- Carries a wheelchair's lift-up armrest on the outside of a back post. Datum: the pivot axis where it meets the plane of the post's outer face.
- Post: 35 mm deep, its front face 18 mm behind the pivot. Two M8 screws come through it from inside, 25 mm above and below the pivot along the post, 30.5 mm behind it.
- Back shell: covers the post from 21.5 mm behind the pivot rearward. At 38 mm above the pivot its inside is about 13.5 mm outboard 42 mm behind the pivot, and only 7.5 mm at the post's back.
- Armrest: its 68 mm friction washer seats 35 mm outboard.
- Pivot pin: 15.96 mm, entering 20 mm deep, with an M8 screw through its centre.
- Stop pin: hardened, 10 mm, 25 mm below the pivot along the post. It projects 16 mm, the first 3 mm through the washer.
- Load: 375 N down, 400 mm ahead of the pivot.
- Outdoors. 20 a year, half of them left-hand.

The stop pin decides this part. 375 N at 400 mm is 150 N m, which at 25 mm radius becomes 6 kN, acting about 9.5 mm outside the bracket's face. Held 24 mm deep, the pin presses its hole with a peak of about 160 MPa. At 15 mm it would be over 300, above the yield strength of 6061-T6.

I mill it from bar. An 11 mm foot lies on the post and is tapped for the two M8 screws, which take about 3.2 kN each in shear. In front of the post a solid boss rises to 35 mm and forms the washer's seat.

The pivot bore is 16 mm and 20 mm deep, with an M8 thread continuing below it. The pin carries the load, and its screw only holds it in.

I drill and ream stop-pin holes, a press fit for the pin, both above and below the pivot. Turned over end for end, the same bracket then serves the other side. Bore and pin holes are cut in one set-up, so their spacing is true.

CAD program (FreeCAD, mm):

```python
"""Pivot bracket."""

import math
import FreeCAD as App
import Part
from FreeCAD import Vector

TIGHT, LEAD_IN = 0.02, 0.5  # how far a pressed hole is under its pin; the chamfer at the pivot bore's mouth
TUBE = 25
PIVOT_N = 18
ARM_HUB_D = 70
ARM_HUB_W = 30
BRACKET_H, BRACKET_FOOT, BRACKET_BOLTS = 35, 11, [(-25, -TUBE / 2 - PIVOT_N), (25, -TUBE / 2 - PIVOT_N)]
STOP_R, STOP_D = 25, 10
FRICTION_T, DISC_SPRING = 3, (16.3, 31.5, 0.8, 1.3)  # bore, outside, thickness, height when it presses
PIVOT_HEAD = FRICTION_T + ARM_HUB_W + DISC_SPRING[3]
PIVOT_PIN = [(15.96, -20, PIVOT_HEAD), (ARM_HUB_D - 2, PIVOT_HEAD, 42)]


def outline(corners):
    """A face through corners (x, y, radius)."""
    points = [Vector(x, y, 0) for x, y, radius in corners]
    arcs = []
    for i, (x, y, radius) in enumerate(corners):
        p = points[i]
        u = (points[i - 1] - p).normalize()
        v = (points(i + 1) if callable(points) else points[(i + 1) % len(points)]) - p
        v.normalize()
        half = u.getAngle(v) / 2
        reach = radius / math.tan(half)
        middle = p + (u + v).normalize() * (radius / math.sin(half) - radius)
        arcs.append((p + u * reach, middle, p + v * reach))
    edges = []
    for i, (start, middle, end) in enumerate(arcs):
        edges.append(Part.Arc(start, middle, end).toShape())
        edges.append(Part.LineSegment(end, arcs[(i + 1) % len(arcs)][0]).toShape())
    return Part.Face(Part.Wire(edges))


def rods(points, d, start, end):
    """Cylinders along z at the points: bosses to add, or holes to take away."""
    return [Part.makeCylinder(d / 2, abs(end - start), Vector(x, y, min(start, end))) for x, y in points]


def drillings(points, d, face, depth):
    """Blind holes from a face along z (depth: + up, - down), with the drill's point."""
    way = Vector(0, 0, math.copysign(1, depth))
    holes = []
    for x, y in points:
        wall = Part.makeCylinder(d / 2, abs(depth), Vector(x, y, face), way)
        point = Part.makeCone(d / 2, 0, d * 0.3, Vector(x, y, face + depth), way)
        holes.append(wall.fuse(point))
    return holes


def seats(points, d, face, depth):
    """Flat-bottomed or through bores from a face along z (depth: + up, - down), each with its lead-in."""
    way = Vector(0, 0, math.copysign(1, depth))
    bores = []
    for x, y in points:
        mouth = Vector(x, y, face)
        lead_in = Part.makeCone(d / 2 + LEAD_IN, d / 2, LEAD_IN, mouth, way)
        bore = Part.makeCylinder(d / 2, abs(depth) - LEAD_IN, mouth + way * LEAD_IN, way)
        bores.append(lead_in.fuse(bore))
    return bores


def bracket_outlines():
    """Foot and boss, round the pivot: x runs along the back post, y forward."""
    rear, front = -TUBE - PIVOT_N + 1, ARM_HUB_D / 2 - 8
    return (outline([(-38, rear, 8), (38, rear, 8), (38, front, 34), (-38, front, 34)]),
            outline([(-36, 1 - PIVOT_N, 4), (36, 1 - PIVOT_N, 4), (36, front - 2, 32), (-36, front - 2, 32)]))


STOP_HOLES = [(-STOP_R, 0), (STOP_R, 0)]
STOP_DEPTH = 24
PIVOT_BORE = 16

foot, boss = bracket_outlines()
bracket = foot.extrude(Vector(0, 0, BRACKET_FOOT))
bracket = bracket.fuse(boss.extrude(Vector(0, 0, BRACKET_H))).removeSplitter()
bracket = bracket.cut(rods(BRACKET_BOLTS, 8, 0, BRACKET_FOOT) + rods([(0, 0)], 8, 0, BRACKET_H))
bracket = bracket.cut(seats([(0, 0)], PIVOT_BORE, BRACKET_H, PIVOT_PIN[0][1]) + drillings(STOP_HOLES, STOP_D - TIGHT, BRACKET_H, -STOP_DEPTH - 1.5))

result = bracket.removeSplitter()
Part.show(result)
```
